The second wheel of a servo's gear train turns round a fixed plastic turret, on a pin that stands in the turret's top. Heights are from that top. The turret widens downward from 6.6 to 6.8 mm. A 12-tooth pinion of module 0.3, 20 degrees, shifted outward by 0.3 of a module, drives the wheel from 9.6 mm away, with teeth from -3.45 to -1.1. On the driving pinion's axis a 14.8 mm wheel ends at -3.45, a 7.3 mm pinion starts at -1.05, and a 14.9 mm wheel starts at 3.0. Our wheel must turn with a steel pinion on the pin, 12 teeth of module 0.4, shifted outward by 0.4, turned down to 5.2 mm across from 0.05 to 2.35 and fitted from above. The case comes within 8.4 mm of the axis. Stall puts 0.18 N m on the wheel; it runs greased at 1,000 rpm, and 20,000 are needed yearly.

The driving teeth lie below the turret's top and the steel pinion above it, so the wheel becomes a hat. Its toothed brim runs from -3.0 to -1.5 and keeps 0.45 mm from the parts above and below.

The centre distance gives 52 teeth, 16.02 mm over the tips. At stall 23 N on a 1.5 mm face makes about 140 MPa at the root, which brass bears. Brass also allows the hat to be turned, hollowed, broached and hobbed quickly.

The hat is 9.2 mm outside and 7.2 inside, about 0.25 mm clear of the turret. Its crown is 2.15 mm thick and starts 0.2 above the turret, so the hard pinion's end takes the rubbing. A toothed hole in the crown, 0.02 mm tight, keys the pinion, with a 0.3 mm lead-in on top.

A recess 12.8 mm across and 0.6 deep under the brim takes out 0.45 g and leaves a web of 0.9 mm.

CAD program (FreeCAD, mm):

```python
"""Second wheel. Hat-shaped, so that it runs low round the turret. z = 0 is the brim's underside, 3.0 below the turret's top."""

import math
import FreeCAD as App
import Part
from FreeCAD import Vector

STAGES = [
    (0.3, 9, 48, 0.35, (0.0, 0.06)),
    (0.3, 12, 52, 0.3, (0.02, 0.02)),
    (0.4, 12, 36, 0.4, (0.015, 0.015)),
    (0.5, 12, 32, 0.3, (0.01, 0.01)),
]
PRESSURE_ANGLE = 20
PINIONS = [(m, teeth, shift, thin) for m, teeth, _, shift, (thin, _) in STAGES]
WHEELS = [(m, teeth, -shift, thin) for m, _, teeth, shift, (_, thin) in STAGES]
PRESS = 0.02
WHEEL_T = {1: 1.0, 2: 1.5, 3: 2.1}
WHEEL_Z = {1: 23.45, 2: 24.9, 3: 30.9}
PINION_Z = {1: 23.45, 2: 27.95, 3: 26.85}
STUB_L = {1: 1.0, 2: 2.3, 3: 2.2}  # the end where a pinion's teeth are turned down to key into its wheel
STUB_D = {1: 3.9, 2: 5.2, 3: 6.4}
KEY_BORE = {1: 3.1, 2: 4.2, 3: 5.35}  # the hardened wheel stays clear of the pinion's root fillets
KEY_TIGHT = {1: PRESS, 2: PRESS, 3: 0.01}  # across each tooth and over the tips; less in the hardened wheel
KEY_LEAD = {1: 0.2, 2: 0.3, 3: 0.3}  # chamfer on the stub and in the wheel's hole
HAT_D, HAT_BORE, HAT_T, BRIM_RECESS_D, BRIM_RECESS_H = 9.2, 7.2, 2.15, 12.8, 0.6
HAT_H = PINION_Z[2] + STUB_L[2] - WHEEL_Z[2]


def polar(r, angle):
    return Vector(r * math.cos(angle), r * math.sin(angle), 0)


def tip_d(gear):
    m, teeth, shift, _ = gear
    return m * (teeth + 2 + 2 * shift)


def flank(gear, inside_d=None, outside_d=None, tight=0.0):
    """One involute flank from the root fillet to the tip: radius, and angle from the tooth's middle."""
    m, teeth, shift, thin = gear
    alpha = math.radians(PRESSURE_ANGLE)
    base = m * teeth / 2 * math.cos(alpha)
    low, high = (inside_d or tip_d(gear) - 4.1 * m) / 2, (outside_d or tip_d(gear)) / 2
    involute = lambda a: math.tan(a) - a
    half = (m * (math.pi / 2 + 2 * shift * math.tan(alpha)) - thin - tight) / (m * teeth) + involute(alpha)
    return [(r, half - involute(math.acos(min(base / r, 1)))) for r in (low + (high - low) * k / 4 for k in range(5))]


def spline(points):
    curve = Part.BSplineCurve()
    curve.interpolate(points)
    return curve.toShape()


def toothed(gear, side=None, root=None):
    """A gear's face, with a tooth on +X and rounded roots."""
    side, pitch, root, edges = side or flank(gear), 2 * math.pi / gear[1], root or tip_d(gear) / 2 - 2.25 * gear[0], []
    (low, foot), (high, land) = side[0], side[-1]
    for k in range(gear[1]):
        a = k * pitch
        edges += [
            spline([polar(r, a - t) for r, t in side]),
            Part.Arc(polar(high, a - land), polar(high, a), polar(high, a + land)).toShape(),
            spline([polar(r, a + t) for r, t in side[::-1]]),
            Part.Arc(polar(low, a + foot), polar(root, a + pitch / 2), polar(low, a + pitch - foot)).toShape(),
        ]
    return Part.Face(Part.Wire(edges))


def key_outline(n):
    """The toothed hole of wheel n, tight on the flanks and tips of its pinion's turned-down teeth."""
    return toothed(PINIONS[n], flank(PINIONS[n], KEY_BORE[n], STUB_D[n] - KEY_TIGHT[n], KEY_TIGHT[n]), KEY_BORE[n] / 2)


def key_hole(n, length):
    """Wheel n's toothed hole, with a lead-in at the top, where the pinion enters."""
    r, lead = KEY_BORE[n] / 2, KEY_LEAD[n]
    hole = key_outline(n).extrude(Vector(0, 0, length))
    cone = Part.makeCone(0, r + lead, r + lead, Vector(0, 0, length - r - lead))
    return hole.fuse(cone).removeSplitter()


wheel = toothed(WHEELS[1]).extrude(Vector(0, 0, WHEEL_T[2]))
wheel = wheel.fuse(Part.makeCylinder(HAT_D / 2, HAT_H)).removeSplitter()
wheel = wheel.cut(Part.makeCylinder(HAT_BORE / 2, HAT_H - HAT_T))
wheel = wheel.cut(Part.makeCylinder(BRIM_RECESS_D / 2, BRIM_RECESS_H))
wheel = wheel.cut(key_hole(2, HAT_H))

result = wheel
Part.show(result)
```
